A knock on one motor of a quadcopter should be shared with the arm behind or ahead of it. This part links the two motors on one side, whose axes are 110 mm apart fore and aft. It lies flat between each arm and its motor and is held by the motor's own M2 screws, four on a 9 mm circle at 45° to the arm. The front arm points outward and 8.5° forward, the rear arm outward and 26.5° aft. Each motor needs a 4 mm clear hole at its centre and support out to 6.6 mm radius. The link carries up to 30 N along its length, push or pull. It hangs in the propellers' downwash, so it should block little air. Yearly need: 800.

Pushing is the hard case, because a thin strip buckles. A strip 3.1 mm wide and 1.5 mm thick, taken as hinged at the motor axes, holds π² x 71,700 x 0.87 / 110² = 51 N before it bows out flat-wise. That covers 30 N. In 1 mm sheet it would hold only 15 N.

The strip is routed from 7075-T6 sheet and anodised black. At 3.1 mm wide it shades little of the propeller's stream. It bows 1.8 mm toward the body at mid-length, which adds 30 x 1.8 = 54 N mm of bending, about 22 N/mm² in the strip.

Round pads of 7 mm radius support the whole motor foot. Each has four 2.2 mm holes turned to its own arm's angle and a 4 mm hole for the shaft end. Hollows of 12 mm radius lead the strip into the pads, so there is no sharp corner where the section changes.

The model, in build123d:

```python
"""Side brace. Ties the motor pads of one side; it lies between arm and motor.
Drawn in place on the left; turned over, it is the right one. The origin is on the aircraft's centreline, midway between
the front and rear motors: x to the aircraft's left, y aft, z up from the top of the arms."""

from math import acos, atan2, cos, hypot, radians, sin
from build123d import *

CUT = Mode.SUBTRACT
M2_CLEAR = 2.2
PLATE_T = 1.5
MOTOR_X, MOTOR_Y, MOTOR_CIRCLE, MOTOR_RELIEF = 77, 55, 9, 4
FRONT_SWEEP, REAR_SWEEP = -8.5, 26.5
BRACE_W, BRACE_BOW, BRACE_PAD_R = 3.1, 1.8, 7


def contour(circles):
    """The face inside a band laid anticlockwise round circles (x, y, r); a negative radius is a hollow."""
    spans = []
    for (x0, y0, r0), (x1, y1, r1) in zip(circles, circles[1:] + circles[:1]):
        a = atan2(y1 - y0, x1 - x0) - acos((r0 - r1) / hypot(x1 - x0, y1 - y0))
        spans.append((Vector(x0 + r0 * cos(a), y0 + r0 * sin(a)), Vector(x1 + r1 * cos(a), y1 + r1 * sin(a))))
    edges = []
    for (a, b), (c, _) in zip(spans, spans[1:] + spans[:1]):
        edges += [Edge.make_line(a, b), Edge.make_tangent_arc(b, b - a, c)]
    return Face(Wire(edges))


def sweep_of(end):
    return REAR_SWEEP if end > 0 else FRONT_SWEEP


def on_arm(end, along, across=0):
    """A point of a left arm (end -1 front, 1 rear), measured from its motor."""
    a = radians(sweep_of(end))
    return MOTOR_X + along * cos(a) - end * across * sin(a), end * MOTOR_Y + along * sin(a) + end * across * cos(a)


def motor_holes(end):
    """Four M2 on the motor's 9 mm circle."""
    return [on_arm(end, MOTOR_CIRCLE / 2 * cos(radians(a)), MOTOR_CIRCLE / 2 * sin(radians(a))) for a in range(45, 360, 90)]


inner, outer = MOTOR_X - BRACE_W / 2, MOTOR_X + BRACE_W / 2
neck, flare = MOTOR_Y - 16, 12
with BuildPart() as brace:
    with BuildSketch():
        add(contour([(MOTOR_X, -MOTOR_Y, BRACE_PAD_R), (outer + flare - 0.4, -neck, -flare), (outer - BRACE_BOW + 400, 0, -400),
                     (outer + flare - 0.4, neck, -flare), (MOTOR_X, MOTOR_Y, BRACE_PAD_R), (inner - flare - 0.6, neck, -flare),
                     (inner - BRACE_BOW + 400, 0, 400), (inner - flare - 0.6, -neck, -flare)]))
        with Locations(*motor_holes(1), *motor_holes(-1)):
            Circle(M2_CLEAR / 2, mode=CUT)
        with Locations(on_arm(1, 0), on_arm(-1, 0)):
            Circle(MOTOR_RELIEF / 2, mode=CUT)
    extrude(amount=PLATE_T)

result = brace.part
```
